Turned by the user, this part opens and shuts the drain of a chiller's bath, which holds water or glycol at −20 to 70 °C. Measured rearward from the valve's flat seat, which surrounds a 5 mm inlet, the 316 housing has a 10 mm bore to 15 mm, an 11 mm relief from 16 to 21 mm and an M12 x 1 thread to 30 mm; a 5 mm outlet opens sideways just behind the seat, and a 3 mm stop pin at 18.5 mm reaches to 3.7 mm from the axis and must end the opening after four turns. An FKM washer, 7 x 3 x 2 mm, seals the seat and a 7.5 x 1.5 mm O-ring the bore, the cabinet's grille ends at 40 mm with the edge of its opening 17 mm above the axis, and 2,000 are needed a year.

The user needs something to grip and the rest is round, so I turn the part from 18 mm hexagon bar in 316. It is 50 mm long, and its hexagon stands 10 mm out of the grille when shut, clear of the opening's edge.

The washer sits in a dovetail pocket at the tip, with a 6.8 mm mouth that keeps it in. The pocket is 1.7 mm deep, so the washer stands out 0.3 mm. When that is squeezed flat, the metal rim lands on the seat and protects it from overtightening.

The O-ring's groove is 7.6 mm across. In the 10 mm bore that leaves 1.2 mm for a 1.5 mm cord, a squeeze of 20%. Even fully open, the groove ends at 14.5 mm, still inside the bore.

A second groove, 7 mm across, runs from 13 to 21.5 mm behind the tip. The stop pin's flank is at 17 mm, so the groove's end meets it after 4 mm, or four turns of the 1 mm thread.

The part in build123d (millimetres):

```python
"""Drain screw."""

from build123d import *

CUT = Mode.SUBTRACT


def turned(profile):
    with BuildPart() as piece:
        with BuildSketch(Plane.XZ):
            Polygon(*profile, align=None)
        revolve(axis=Axis.Z)
    return piece.part


def ring(outer, inner, height):
    return turned([(inner / 2, 0), (outer / 2, 0), (outer / 2, height), (inner / 2, height)])


DRAIN_AF, DRAIN_HEAD, DRAIN_L = 18, 32, 50
DRAIN_SCREW = [(4.6, 0), (4.6, 6.5), (4.95, 7.2), (4.95, 21.5), (5.4, 21.5), (6, 22.1), (6, DRAIN_HEAD), (9, DRAIN_HEAD), (11, DRAIN_HEAD + 2), (11, DRAIN_L - 2), (9, DRAIN_L)]
SEAL_POCKET = [(3.4, 0), (4, 1.7)]  # a dovetail
RING_GROOVE, STOP_GROOVE, THREAD_RELIEF = (3.8, 8.5, 10.5), (3.5, 13, 21.5), (5.3, 30, DRAIN_HEAD)  # radius, from and to

with BuildPart() as screw:
    with BuildSketch():
        RegularPolygon(DRAIN_AF / 2, 6, major_radius=False)
    extrude(amount=DRAIN_L)
    add(turned([(0, SEAL_POCKET[-1][1]), *SEAL_POCKET[::-1], *DRAIN_SCREW, (0, DRAIN_L)]), mode=Mode.INTERSECT)
    for radius, start, end in (RING_GROOVE, STOP_GROOVE, THREAD_RELIEF):
        add(Pos(0, 0, start) * ring(14, 2 * radius, end - start), mode=CUT)

result = screw.part
```
